A robot's elbow motor has to slide along its belt and then be clamped, and the saddle is the plate that carries it; we build 300 robots a year with one each. From the motor's face (z = 0) and shaft axis, x pointing away from the driven pulley, the motor has an 80 mm square flange, a 70 mm pilot 3 mm high, four 5.5 mm holes for M5 screws on 90 mm at 45°, and a 19 mm shaft with a 25 mm shoulder up to z 8; the bracket has guide faces 82 mm apart, a 7 mm web from z 10, slots for M5 clamp screws at (17, ±36), and a 28 mm wide notch with its floor at x 20 for an adjusting screw to push on. Travel is 9 mm toward the pulley and 3 mm away, and the belt pulls with 170 N at peak, besides its pretension, in a closed, dry room.

The saddle needs a flat face for the motor and two parallel sides for the guides. Both are milled from 6061 plate.

It is 80 mm long and 81.9 wide, which leaves 0.1 mm of play between the guides. At 10 mm thick it fills the space under the web and gives the M5 screws enough thread. The motor's pilot sits in a recess 4 mm deep, so the flange bears before the pilot bottoms. A 28 mm bore clears the shaft's shoulder by 1.5 mm a side.

A lug, 20 mm wide, rises 10 mm at the outer edge and passes through the bracket's notch. Its M5 thread lies at z 13.5, the middle of the web, so the adjusting screw pushes squarely on the notch's floor. With the saddle fully slackened the lug still clears that floor by 2 mm.

The part in CadQuery (millimetres):

```python
"""Motor saddle."""

import cadquery as cq

LEAD = 0.5  # lead-in chamfer of seats and spigots

# AC servo motor, 750 W
MOTOR_FRAME = 80
MOTOR_PILOT = 70
MOTOR_CIRCLE = 90
MOTOR_SCREW = 5
MOTOR_SHAFT = 19

SADDLE_T = 10
SADDLE_HALF = 41
SADDLE_PLAY = 0.1
SADDLE_LUG, SADDLE_SPOTS = (31, 10, 10), [(17, -36), (17, 36)]  # x of the inner face, half width and height of the lug for the jack screw; x and y of the two clamp screws
SADDLE_SCREW = 5
BRACKET_WEB = 7
JACK = (5, 20)  # thread and length of the jack screw
SADDLE_PILOT_H = 4
SADDLE_BORE = MOTOR_SHAFT + 9


def saddle_lug():
    under, half, height = SADDLE_LUG
    top = MOTOR_FRAME / 2
    return (
        cq.Workplane("XY", origin=((top + under) / 2, 0, SADDLE_T))
        .box(top - under, 2 * half, height, centered=(True, True, False))
        .edges("|Z")
        .fillet(2)
    )


top_face = cq.Workplane("XY", origin=(0, 0, SADDLE_T))
jack_face = cq.Workplane("YZ", origin=(MOTOR_FRAME / 2, 0, SADDLE_T + BRACKET_WEB / 2))

saddle = (
    cq.Workplane("XY")
    .box(MOTOR_FRAME, 2 * SADDLE_HALF - SADDLE_PLAY, SADDLE_T, centered=(True, True, False))
    .edges("|Z")
    .fillet(3)
    .union(saddle_lug())
)

# motor pilot seat with its lead-in
saddle = (
    saddle.copyWorkplane(cq.Workplane("XY"))
    .circle(MOTOR_PILOT / 2)
    .cutBlind(SADDLE_PILOT_H)
    .faces("<Z")
    .edges(cq.selectors.RadiusNthSelector(-1))
    .chamfer(LEAD)
)

# shaft bore, motor screws, clamp screws and jack screw
saddle = (
    saddle.copyWorkplane(top_face)
    .hole(SADDLE_BORE, SADDLE_T)
    .polarArray(MOTOR_CIRCLE / 2, 45, 360, 4)
    .hole(MOTOR_SCREW, SADDLE_T)
    .pushPoints(SADDLE_SPOTS)
    .hole(SADDLE_SCREW, SADDLE_T)
    .copyWorkplane(jack_face)
    .hole(JACK[0], MOTOR_FRAME / 2 - SADDLE_LUG[0])
)

result = saddle
```
